Behind each lens of an eight-band satellite camera, a black tunnel leads the light to a line sensor. The tunnel's last opening must pass the whole image-forming beam and hide the tunnel's walls.

Datum: the tunnel's axis and its exit face; heights run toward the lens, in mm.

- Seat: a ledge at height 1, in a pocket 20 x 11 with 4.2 corner radii. Below it the tunnel is 20 x 9, so the ledge runs along the two long sides.
- The next stop toward the lens lies at height 7; its slot is 16.2 x 3.8.
- The image is a line 18 long, centred on the axis, 5 below the exit face.
- The beam comes from a round lens opening of 8.2, 40 from the image.
- Keep 0.5 clear of the beam all round.
- Light striking the part must not be mirrored on.
- Launch: its own weight at 42 g. Vacuum.
- Sixteen a year.

Geometry fixes the opening. The seat lies 6 mm before the image. There the outermost beam is centred at 9 × 34/40 = 7.65 mm and has a radius of 4.1 × 6/40 = 0.62 mm, so it reaches 8.27 mm. A slot 17.6 x 2.6 mm with round ends leaves 0.53 mm there and 0.68 mm beside the line.

The slot hides the tunnel's long walls from the line, but not its end walls. From one end of the line, the far end wall shows from 0.4 mm above the stop, and no slot that passes the beam can prevent that. The next stop keeps the lens's direct light off these walls down to 12.2/28 = 0.436 mm outward per mm, so 1.9/0.436 = 4.4 mm below it, at height 2.6. What is mirrored lower down lands on this stop, over 0.5 mm outside the slot, but what the walls scatter can still reach the line. Through the next stop's slot the far end wall shows again: 17.1/12.2 = 1.40 mm outward per mm, so 19/1.40 = 13.6 mm above the line, from height 8.6. There neither stop shades it from the lens. The end walls must therefore be painted flat black over their whole height before any stop is bonded.

The edge of the slot must be thin, since a thick one would itself be a small wall that mirrors light at a grazing angle. The stop is 0.2 mm stainless shim, painted flat black.

Its outline of 19.8 x 10.8 mm, with 4.1 mm corners, has 0.1 mm of play on each side in the pocket. It still overlaps each long ledge by 0.9 mm, where it is bonded. It must be centred first, as its full play would leave only 0.43 mm to the beam.

Laser cutting suits a flat outline at sixteen a year: no die is needed, and thin shim is hard to hold for milling.

CAD program (CadQuery, mm):

```python
"""Field stop. z = 0 is its underside, which lies on the seat at height 1."""

import cadquery as cq

TUNNEL = (20, 15)
TUNNEL_CORNER = 4.2
STOPS, STOP_THICK, LEDGE = [(15, (14.2, 5.4)), (7, (16.2, 3.8)), (1, (17.6, 2.6))], 0.2, 1


def tunnel(step, play=0):
    """A tunnel's sides and corner radius below so many ledges."""
    return TUNNEL[0] - 2 * play, TUNNEL[1] - 2 * (step * LEDGE + play), TUNNEL_CORNER - play


step = 2
length, width, corner = tunnel(step, 0.1)

result = (
    cq.Workplane("XY")
    .rect(length, width)
    .extrude(STOP_THICK)
    .edges("|Z")
    .fillet(corner)
    .faces(">Z")
    .workplane(origin=(0, 0, 0))
    .slot2D(*STOPS[step][1])
    .cutThruAll()
)
```
